The upper end of a water hose must turn as the nozzle unit above it tilts. Design the fixed housing of that swivel joint.

It is flanged to a feed pipe: 170 mm outside, eight M10 bolts on a 140 mm circle, with a flat gasket. The datum is the gasket's outer face, once squeezed. The turning part is given. Its spigot is 88.8 mm in diameter, with an O-ring in a groove from z = 3 to 8. Its collar, 108 mm across, lies from z = 11.7 to 18.4. A 1.5 mm slide ring follows up to z = 20, and a split retaining ring closes the joint there, held by the same eight bolts.

At 16 bar the water pushes the turning part outward with 9.9 kN. It swings through 66°, slowly. The joint gets wet and sooty. 80 a year.

The outward push goes through the slide ring and retaining ring into the bolts, so the housing itself only guides and seals. That allows aluminium: 6061-T6 hollow bar, turned and drilled, which saves weight on the tilting unit. The seal runs on bare metal, so wear and corrosion of the bore are to be tested.

It is 170 mm across and 20 thick, to match the flange and end level with the slide ring. The 89 mm bore gives the spigot 0.2 mm of play and runs smooth to z = 9.3, past the O-ring's groove. A chamfer at its inner end leads the ring in without cutting it.

The collar runs in a 109 mm recess whose floor is at z = 11.5, 0.2 mm behind it; pressure moves it out 0.1 mm onto the slide ring, so it then has 0.3 mm behind it and does not rub there. Eight 11 mm holes pass the bolts.

The part in FreeCAD (millimetres):

```python
"""Hose swivel. Housing, flanged to the feed pipe; the swivel keeps the hose's upper end level as the nozzle unit tilts."""

import math
import FreeCAD as App
import Part
from FreeCAD import Vector

PIPE_D = 88.9
MONITOR_FLANGE = (170, 12, 140)
FLANGE_BOLTS = 8
HOUSING_T = 20
THRUST_T = 1.5
ROTOR_COLLAR = (108, 6.7)
Z = Vector(0, 0, 1)
CLEAR = {3: 3.4, 4: 4.5, 5: 5.5, 6: 6.6, 8: 9, 10: 11, 12: 13.5, 14: 15.5, 16: 17.5, 20: 22}  # clearance holes


def sin(degrees):
    return math.sin(math.radians(degrees))


def cos(degrees):
    return math.cos(math.radians(degrees))


def circle_of(r, count, first=0):
    return [(r * cos(first + 360 * k / count), r * sin(first + 360 * k / count)) for k in range(count)]


def turned(*points):
    """Revolves (radius, z) points about z."""
    corners = [Vector(x, 0, z) for x, z in points]
    face = Part.Face(Part.makePolygon(corners + corners[:1]))
    return face.revolve(Vector(0, 0, 0), Z, 360)


FLANGE_HOLES = circle_of(MONITOR_FLANGE[2] / 2, FLANGE_BOLTS, 180 / FLANGE_BOLTS)
ROTOR_FACE = HOUSING_T - THRUST_T - 0.1  # the collar's outer face, 0.1 short of the slide ring until pressure pushes it out

r, bore, seat, floor = MONITOR_FLANGE[0] / 2, PIPE_D / 2 + 0.05, ROTOR_COLLAR[0] / 2 + 0.5, ROTOR_FACE - ROTOR_COLLAR[1] - 0.2
swivel = turned((bore, 0), (r, 0), (r, HOUSING_T - 1), (r - 1, HOUSING_T), (seat + 0.5, HOUSING_T), (seat, HOUSING_T - 0.5), (seat, floor), (bore + 0.8, floor), (bore, floor - 2.2))
swivel = swivel.cut([Part.makeCylinder(CLEAR[10] / 2, HOUSING_T, Vector(x, y, 0), Z) for x, y in FLANGE_HOLES])

result = swivel
Part.show(result)
```
